- Connects an electric motor's shaft to a gearbox's first pinion: 10.2 Nm at 1,400 rpm.
- Datum: motor face; distances run toward the gears.
- Motor shaft: 24 j6, reaching 50 mm, with an 8 x 7 x 40 key. The motor slides on and off.
- Pinion: shoulder at 83 mm, with a 14 mm shank reaching 20 mm back, pressed in, and a 5 x 5 x 14 key.
- Two ball bearings 40 x 68 x 15, at 18 to 33 and 55 to 70 mm, held from outside at their far faces.
- Lip seal 40 x 62 x 7 at 5.5 to 12.5 mm, fitted from the motor side.
- Tooth force 1.2 kN at 95 mm; thrust 0.34 kN.
- Oil on the gear side, dust on the other. 3,000 a year.

The motor's shaft and key have to fit inside the rear bearing, at 18 to 33 mm. The corners of the socket's keyway reach 15.8 mm from the axis. A 40 mm seat leaves 4.2 mm of wall there, where a 35 mm seat would leave only 1.7 mm.

The shaft is turned from 42CrMo4 and ground on its seats. A 46 mm collar, 22 mm long, stands between the bearings and passes thrust to either one. The seal track is 39.85 mm, hardened and ground. The rear bearing passes over it freely, and a taper at the end leads the lip on.

The 24.03 mm socket starts 5 mm inside the motor face and takes 45 mm of the motor's shaft. The pinion's 14 mm bore enters from the other end, with 4 mm of solid metal between the two. Both keyways are blind and slotted, so each ends in a 4 mm wide groove where the tool's chips can break off.

CAD program (FreeCAD, mm):

```python
"""Input shaft.

Z points to the gears, from 0 at the pinion's shoulder, 83 mm from the motor face.
MOTOR_Z, MESH_1_Z and INPUT_Z count from the face of the gearbox's output flange instead.
"""

import FreeCAD as App
import Part
from FreeCAD import Vector

MOTOR_Z = -211
SOCKET_D = 24.03
SOCKET_L = 47
PINION_1_WIDTH = 24
MESH_1_Z = -116
KEY_PLAY = 0.06
SNUG = 0.007
B6008_BORE, B6008_WIDTH = 40, 15
TRACK_D = 39.85
INPUT_LEAD_D = 36.8
# Width and depth in the hub: DIN 6885; keyways are drawn without their corner radii
MOTOR_KEY = (8, 3.3)
SHANK_KEY = (5, 2.3)
SEAT_H = 18
INPUT_COLLAR = 46
INPUT_Z, INPUT_L, NOSE_D, NOSE_L = MESH_1_Z - PINION_1_WIDTH / 2, 78, 30, 13
SHANK_D = 14
SHANK_L = 20
SHANK_RELIEF_D = 20
SHANK_RELIEF_AT = -22
RELIEF_D = 32
RELIEF_W = 4
INPUT_SHOULDER = MOTOR_Z + SEAT_H + B6008_WIDTH - INPUT_Z


def step(d, start, end, lead=1, root=0.8):
    """One diameter of a turned outline. Outlines are (radius, z, corner): a corner over 0 is a radius, under 0 a chamfer."""
    return [(d / 2, start, -lead), (d / 2, end, root)]


def eased_step(first, d, start, rise, end, lead=1, root=0.8):
    """A press seat that begins at the smaller diameter first, and rises to d over 1 mm."""
    return [*step(first, start, rise, lead, 0), *step(d, rise + (1 if end > start else -1), end, 0, root)]


INPUT_FRONT = [*step(NOSE_D, 0, -NOSE_L), *step(B6008_BORE + SNUG, -NOSE_L, -NOSE_L - B6008_WIDTH), (INPUT_COLLAR / 2, -NOSE_L - B6008_WIDTH, -0.5)]
INPUT_REAR = [(INPUT_LEAD_D / 2, -INPUT_L, 0), *eased_step(TRACK_D, B6008_BORE + SNUG, 3.5 - INPUT_L, INPUT_SHOULDER - B6008_WIDTH - 2, INPUT_SHOULDER, 0),
              (INPUT_COLLAR / 2, INPUT_SHOULDER, -0.5)]
SHANK_BORE = step(SHANK_D, 0, -SHANK_L - 3, root=0.5)
SOCKET = step(SOCKET_D, -INPUT_L, SOCKET_L + RELIEF_W - INPUT_L, root=0)


def turned(outline):
    """A closed outline revolved about Z. Its rounded and chamfered corners are square."""
    points = [Vector(r, 0, z) for r, z, _ in outline]
    corners = []
    for i, (_, _, corner) in enumerate(outline):
        p = points[i]
        size = abs(corner)
        back = (points[i - 1] - p).normalize() * size
        ahead = (points[(i + 1) % len(points)] - p).normalize() * size
        middle = p + (back + ahead) * (1 - 0.5 ** 0.5)
        corners.append((p + back, middle, p + ahead, corner))

    edges = []
    last = corners[-1][2]
    for start, middle, end, corner in corners:
        edges.append(Part.LineSegment(last, start).toShape())
        if corner > 0:
            edges.append(Part.Arc(start, middle, end).toShape())
        elif corner < 0:
            edges.append(Part.LineSegment(start, end).toShape())
        last = end
    return Part.Face(Part.Wire(edges)).revolve(Vector(0, 0, 0), Vector(0, 0, 1), 360)


def key_slot(key, d, start, end):
    """An open keyway on the +X side of a bore."""
    width, in_hub = key
    width += KEY_PLAY
    return Part.makeBox(d / 2 + in_hub, width, end - start, Vector(0, -width / 2, start))


shaft = turned([(0, SHANK_BORE[1][1], 0), *SHANK_BORE[::-1], *INPUT_FRONT, *INPUT_REAR[::-1], *SOCKET, (0, SOCKET[1][1], 0)])
shaft = shaft.cut(key_slot(MOTOR_KEY, SOCKET_D, -INPUT_L, SOCKET_L - INPUT_L))
shaft = shaft.cut(key_slot(SHANK_KEY, SHANK_D, SHANK_RELIEF_AT, 0))
# Room for the slotting tool's chips
shaft = shaft.cut(Part.makeCylinder(RELIEF_D / 2, RELIEF_W, Vector(0, 0, SOCKET_L - INPUT_L)))
shaft = shaft.cut(Part.makeCylinder(SHANK_RELIEF_D / 2, RELIEF_W, Vector(0, 0, SHANK_RELIEF_AT)))

result = shaft.removeSplitter()
Part.show(result)
```
